This part joins a milling spindle's drawbar to four rocking jaws, carries their 12 kN pull, and knocks the tool loose when the bar drops 7 mm; we need 2,000 a year. Measured down from the drawbar's end face, the jaws' heads reach up to 11.95 mm when open, their flat hooks (14.1 mm bore) pull at 21 mm above a 19.04 mm recess 3.35 mm deep, below it their bore is 15 mm, then 18 mm from 28.5 to 36.5 mm with 2.5 mm slits between them, and the clamped stud ends at 41.85 mm and must be pushed at least 0.5 mm. The bar has an M16 × 1.5 hole 28.5 mm deep with a 16 H7 counterbore 4 mm deep, the spindle's bore is 27 H7, and air and a 4 mm key must pass up the middle to an M8 × 10 hollow lock screw at the top.

Hard wear at the jaws and a tough thread call for 16MnCr5, turned from bar, case hardened everywhere but the stem, then ground.

- **Bead:** 19 mm across and 3 mm long below a 14 mm neck. With the hooks it shares about 61 mm², so 12 kN makes 200 MPa. The neck, bored 5 mm, has 134 mm² and sees 90 MPa.
- **Collar:** 26.96 mm, running in the 27 mm bore. It is 10.5 mm long, which leaves 1.45 mm to the open jaws' heads.
- **Stem:** a 3.5 mm ground pilot centres it. The M8 tapping stops 10.5 mm short of the first M16 turns, which carry most of the pull.
- **Nose:** it ends 35.5 mm below the drawbar's face, so a 7 mm stroke pushes the stud 0.65 mm. The drilling for its 6 mm hexagon socket ends inside the bead and leaves the neck whole.
- **Lugs:** four, 2.3 mm wide, milled at the nose's end to space the jaws.

The 5 mm bore clears the key's 4.6 mm corners.

The model, in CadQuery:

```python
"""Holder. The origin is on the axis, in the collar's underside, 10.5 mm below the drawbar's end face; Z points up."""

import math
import cadquery as cq

GUIDE_BORE_D = 27  # ends 11 below the clamped collar, so that collar and rims run in it over the whole stroke
RUN_PLAY = 0.04  # on the diameter, between ground faces
LEAD_IN = 0.5
LEAD_ANGLE = 30
EDGE = 0.2
ROOT_R = 0.5
STEM_D = 16  # drawbar thread M16 x 1.5, ISO 261
STEM_L = 26.5
TIP_D = 14
TIP_L = 1.5
COLLAR_D = GUIDE_BORE_D - RUN_PLAY
COLLAR_L = 10.5
COLLAR_LEAD = 1
NECK_D = 14
BEAD_D = 19
BEAD_Z = -10.5  # the load shoulder
BEAD_L = 3
BEAD_CONE = 60  # its underside, from the axis
NOSE_D = 14
NOSE_Z = -25
LUG_D = 22  # over the lugs, one in each slit; they stay in the slits when the petals open
LUG_L = 2.2
LUG_PLAY = 0.2  # in the slit
LUG_LEAD = 0.3
LUG_ROOT_R = 2
AIR_BORE_D = 5  # right through; it also passes the lock screw's key
SOCKET_KEY = 6  # hexagon socket in the nose for the ISO 2936 key that tightens the holder
SOCKET_PLAY = 0.1
SOCKET_L = 8
SOCKET_DRILL_D = 6.2
SOCKET_DRILL_L = 11
LOCK_TAP_L = 12.5  # it ends well above the stem's first turns, which carry most of the pull
LOCK_DRILL_L = 16
DRILL_POINT = 140
LOCK_D = 8
LOCK_PITCH = 1.25
PETAL_COUNT = 4
SLIT = 2.5


def tan(degrees):
    return math.tan(math.radians(degrees))


TIP_Z = COLLAR_L + STEM_L
LOCK_DRILL_D = round(LOCK_D - LOCK_PITCH, 1)
LUG_W = SLIT - LUG_PLAY
SOCKET_AF = SOCKET_KEY + SOCKET_PLAY
SOCKET_MOUTH_D = SOCKET_DRILL_D + 2 * LEAD_IN


def holder_outline():
    """The outside from the nose to the tip, without the lugs. A corner is (radius, z) or (radius, z, fillet)."""
    stem, tip, collar, neck, bead, nose = (d / 2 for d in (STEM_D, TIP_D, COLLAR_D, NECK_D, BEAD_D, NOSE_D))
    land_z = BEAD_Z - BEAD_L
    return {
        "nose": (nose, NOSE_Z),
        "nose root": (nose, land_z - (bead - nose) / tan(BEAD_CONE), ROOT_R),
        "land": (bead, land_z),
        "land end": (bead, BEAD_Z - LEAD_IN),
        "shoulder": (bead - LEAD_IN, BEAD_Z),
        "neck": (neck, BEAD_Z, ROOT_R),
        "neck end": (neck, 0, ROOT_R),
        "underside": (collar - LEAD_IN, 0),
        "collar": (collar, LEAD_IN),
        "collar end": (collar, COLLAR_L - COLLAR_LEAD),
        "collar top": (collar - COLLAR_LEAD * tan(LEAD_ANGLE), COLLAR_L),
        "stem root": (stem, COLLAR_L, ROOT_R),
        "thread start": (stem, TIP_Z - TIP_L - (stem - tip) / tan(LEAD_ANGLE)),
        "tip root": (tip, TIP_Z - TIP_L),
        "tip": (tip, TIP_Z - LEAD_IN),
        "tip face": (tip - LEAD_IN, TIP_Z),
    }


def half_section(corners):
    points = [corner[:2] for corner in corners]
    sketch = cq.Sketch().polygon([*points, points[0]])
    for r, z, *rounding in corners:
        if rounding:
            sketch = sketch.vertices(cq.selectors.NearestToPointSelector((r, z, 0))).fillet(*rounding).reset()
    return sketch


def drilled_hole(d, depth):
    """A blind hole with the drill's point, from the origin downward."""
    return (
        cq.Workplane("XZ")
        .polyline([(0, 0), (0, -depth - d / 2 / tan(DRILL_POINT / 2)), (d / 2, -depth), (d / 2, 0)])
        .close()
        .revolve(360, (0, 0, 0), (0, 1, 0))
    )


nose_plane = cq.Workplane("XY", origin=(0, 0, NOSE_Z))
socket_drill, lock_drill = drilled_hole(SOCKET_DRILL_D, SOCKET_DRILL_L), drilled_hole(LOCK_DRILL_D, LOCK_DRILL_L)

lug = (
    cq.Workplane("XY", origin=(0, 0, NOSE_Z))
    .center(LUG_D / 4, 0)
    .rect(LUG_D / 2, LUG_W)
    .extrude(LUG_L)
    .edges("|Z and >X")
    .chamfer(LUG_LEAD)
)
lugs = cq.Workplane("XY", origin=(0, 0, NOSE_Z)).circle(NOSE_D / 2).extrude(LUG_L)
for i in range(PETAL_COUNT):
    lugs = lugs.union(lug.rotate((0, 0, 0), (0, 0, 1), i * 360 / PETAL_COUNT))
lugs = (
    lugs.edges("|Z")
    .edges(cq.selectors.BoxSelector((-NOSE_D / 2, -NOSE_D / 2, NOSE_Z), (NOSE_D / 2, NOSE_D / 2, NOSE_Z + LUG_L)))
    .fillet(LUG_ROOT_R)
)

socket = nose_plane.polygon(6, SOCKET_AF / math.cos(math.radians(30))).extrude(SOCKET_L)

holder = (
    cq.Workplane("XZ")
    .placeSketch(half_section([(0, NOSE_Z), *holder_outline().values(), (0, TIP_Z)]))
    .revolve(360, (0, 0, 0), (0, 1, 0))
    .union(lugs)
    .faces("<Z")
    .edges()
    .chamfer(EDGE)
)
holder = (
    holder.faces("<Z")
    .workplane(origin=(0, 0, NOSE_Z))
    .cskHole(AIR_BORE_D, SOCKET_MOUTH_D, 90)
    .cut(socket_drill.rotate((0, 0, 0), (1, 0, 0), 180).translate((0, 0, NOSE_Z)))
    .cut(socket)
    .cut(lock_drill.translate((0, 0, TIP_Z)))
)
holder = (
    holder.faces(">Z")
    .workplane(origin=(0, 0, TIP_Z))
    .cskHole(LOCK_D, LOCK_D + 2 * EDGE, 90, LOCK_TAP_L)
)

result = holder
```
